Needed: a ring round the side propeller of an underwater vehicle, to raise its thrust and guard its blades. The propeller is 96 mm in diameter and turns at 2000 rpm, with its blades between about 70 and 87 mm aft of a datum on the shaft's axis. Three 6 mm pins, 120° apart, end 49 mm from the axis and 55 mm aft of the datum; they lean 23° aft and have M3 threads 9 mm deep in their ends. The hull's side is 68 mm from the shaft's axis. When the vehicle backs into a pile, the ring takes 200 N forward. It lives in sea water, and six are needed a year.

Six a year will not pay for a mould, and turning this from solid would waste most of a 110 mm billet and still leave the slanted pads to mill. I print it in tough resin, standing on its rear edge.

The bore is 100 mm, which leaves 2 mm at the blade tips: close enough to help thrust, with room for print error and a pushed pin. The ring is 45 mm long and starts well ahead of the blades. Its inlet opens from 100 to 105 mm over 12 mm on a 30 mm radius, so water enters without breaking away. Outside it is 110 mm and narrows to 106 at the rear. That leaves 13 mm to the hull.

Each pin's end meets a flat 8 mm pad set square to its lean, and a flat 9 mm recess outside takes the screw's head. The M3 screw clamps 5 mm of resin there. The 200 N case on the printed part is still to be tested.

CAD program (CadQuery, mm):

```python
"""Duct."""

import math
import cadquery as cq

CLEARANCE = {3: 3.4, 4: 4.5, 5: 5.5, 6: 6.6}  # ISO 273 medium
THIN_SEAM = 1.2
POD_D, TAIL_L, TAIL_TIP = 70, 68, 26
DUCT_D, DUCT_BORE, DUCT_L, DUCT_X = 110, 100, 45, -48
STRUT_RAKE = 23
STRUT_ANGLES = (60, 180, 300)
STRUT_PAD = 9
STRUT_L = 25
PAD_L = 5
POD_R = POD_D / 2
TAIL_ARC = ((TAIL_L - THIN_SEAM) ** 2 + (POD_R - TAIL_TIP / 2) ** 2) / (POD_D - TAIL_TIP)


def radial(x, angle, r):
    """A place on a body that lies along x, with z pointing outward."""
    return cq.Location((x, 0, 0), (1, 0, 0), angle - 90) * cq.Location((0, 0, r))


STRUT_FOOT = (-THIN_SEAM - TAIL_ARC * math.sin(math.radians(STRUT_RAKE)), POD_R - TAIL_ARC * (1 - math.cos(math.radians(STRUT_RAKE))))
STRUT_FEET = [radial(STRUT_FOOT[0], a, STRUT_FOOT[1]) * cq.Location((0, 0, 0), (0, 1, 0), -STRUT_RAKE) for a in STRUT_ANGLES]

front, rear = DUCT_X, DUCT_X - DUCT_L
duct = (
    cq.Workplane("XY")
    .moveTo(rear, DUCT_BORE / 2)
    .lineTo(rear, DUCT_D / 2 - 2)
    .radiusArc((front - 15, DUCT_D / 2), 226)
    .lineTo(front - 1, DUCT_D / 2)
    .radiusArc((front, DUCT_D / 2 - 1), 1)
    .lineTo(front, (DUCT_D - 5) / 2)
    .radiusArc((front - 12, DUCT_BORE / 2), 30)
    .close()
    .revolve(360, (0, 0, 0), (1, 0, 0))
)

# pads for the struts' ends
for foot in STRUT_FEET:
    pad = cq.Workplane(cq.Plane(foot)).workplane(offset=STRUT_L).circle(STRUT_PAD / 2 - 0.5).extrude(PAD_L - 0.5)
    duct = duct.union(pad)

for foot in STRUT_FEET:
    seat = cq.Workplane(cq.Plane(foot)).workplane(offset=STRUT_L + PAD_L)
    duct = duct.cut(seat.circle(CLEARANCE[3] / 2).extrude(2 * PAD_L, both=True))
    duct = duct.cut(seat.circle(STRUT_PAD / 2).extrude(8))

result = duct
```
